The electronics of a wheeled dental machine are reached through lift-off doors in its flanks. This is the front one; each flank has one.

Opening, from the cart's rear face and the floor:
- length from 584 to 891 mm, height from 234 to 591.5 mm.

The door lies flush with the flank, which is straight along the cart. Its distance from the cart's centre plane is:

| Height | Distance |
|---|---|
| 240 | 354 |
| 320 | 347 |
| 420 | 335 |
| 500 | 322 |
| 575 | 306 |
| 615 | 284 |

- Both flanks are alike, mirrored.
- A flat tool pushed in above the sill draws the door off; it needs 4 mm.
- Catches that are fitted to its inside carry it.
- Mains equipment is behind it, so it must not feed a flame. It is wiped with disinfectant.
- 60 a year, with no hard tooling.

The surface curves only from bottom to top and has no undercut, so a sheet can be vacuum formed over a simple form and trimmed square. I use flame-retardant ABS, 3 mm thick; the curve itself stiffens it. Paint matches it to the flank.

The door is 303 mm long and 352.5 mm high. That leaves 2 mm at each side, 1 mm at the top and the 4 mm for the tool at the sill.

It has no flanges, holes or ribs. The catches are bonded to the bare inside, so the skin can be shimmed to even seams before the glue sets.

Since the flank is straight along the cart, a door turned half round about a vertical line fits the other side. Keeping both ends square and alike makes one form and one trimming job serve left and right.

The part in CadQuery (millimetres):

```python
"""Front door."""

import math
import cadquery as cq

CART_LENGTH, REAR_CORNER, FRONT_CORNER = 1075, 42, 180
COVER_WALL = 3
SEAM = 2
WAIST = 212
DECK_SEAM_Z = 826
DECK_DRAFT = 3
FLANK = [(20, 334), (90, 348), (170, 354), (240, 354), (320, 347), (420, 335), (500, 322), (575, 306), (615, 284), (660, 243), (700, 221), (745, WAIST), (DECK_SEAM_Z, WAIST)]  # z, half width
SILL_Z = 236
CREASE_Z = 591
POST_SEAM_Y = 150
DOOR_SEAMS = (POST_SEAM_Y, 585, 890)


def flow(rows, x):
    """The value between rows, on a curve that never overshoots them."""
    k = min(max(sum(r[0] <= x for r in rows) - 1, 0), len(rows) - 2)
    step = rows[k + 1][0] - rows[k][0]
    t = (x - rows[k][0]) / step
    rates = [(b[1] - a[1]) / (b[0] - a[0]) for a, b in zip(rows, rows[1:])]
    p, q = [rates[0], *(2 * a * b / (a + b) if a * b > 0 else 0 for a, b in zip(rates, rates[1:])), rates[-1]][k:k + 2]
    return (1 + 2 * t) * (1 - t) ** 2 * rows[k][1] + t * (1 - t) ** 2 * step * p + t * t * (3 - 2 * t) * rows[k + 1][1] + t * t * (t - 1) * step * q


def steps(start, end, count):
    return [start + (end - start) * k / count for k in range(count + 1)]


def deck_lean(z):
    return max(z - DECK_SEAM_Z, 0) * math.tan(math.radians(DECK_DRAFT))


def half_width(z):
    return flow(FLANK, min(z, DECK_SEAM_Z)) - deck_lean(z)


def section(z, side, rear, front, tail, nose):
    """A level outline of the body, with its rear and front corners rounded."""
    t, n = (r * (1 - math.sqrt(0.5)) for r in (tail, nose))  # from the corner to the arc's middle, in x and y
    return (
        cq.Workplane("XY", origin=(0, 0, z))
        .moveTo(side - tail, rear)
        .threePointArc((side - t, rear + t), (side, rear + tail))
        .lineTo(side, front - nose)
        .threePointArc((side - n, front - n), (side - nose, front))
        .lineTo(nose - side, front)
        .threePointArc((n - side, front - n), (-side, front - nose))
        .lineTo(-side, rear + tail)
        .threePointArc((t - side, rear + t), (tail - side, rear))
        .close()
        .val()
    )


def hull(inset=0.0):
    """The cart's outer body, or the room so far inside it."""
    sections = []
    for z in steps(FLANK[0][0], 960, 47):
        side = half_width(z) - inset * math.hypot(1, (half_width(z + 2) - half_width(z - 2)) / 4)
        front, nose = CART_LENGTH - inset - deck_lean(z), FRONT_CORNER - inset - deck_lean(z)
        sections.append(section(z, side, inset, front, REAR_CORNER - inset, nose))
    return cq.Workplane(obj=cq.Solid.makeLoft(sections))


GAP = SEAM / 2
DOOR_Y0, DOOR_Y1 = DOOR_SEAMS[1] + GAP, DOOR_SEAMS[2] - GAP
DOOR_Z0, DOOR_Z1 = SILL_Z + SEAM, CREASE_Z - 0.5


def make_front_door(inner_x=100):
    """The same on both sides, since the flank is straight there."""
    return (
        cq.Workplane("XY", origin=(inner_x, DOOR_Y0, DOOR_Z0))
        .box(400 - inner_x, DOOR_Y1 - DOOR_Y0, DOOR_Z1 - DOOR_Z0, centered=False)
        .intersect(hull())
        .cut(hull(COVER_WALL))
    )


result = make_front_door()
```
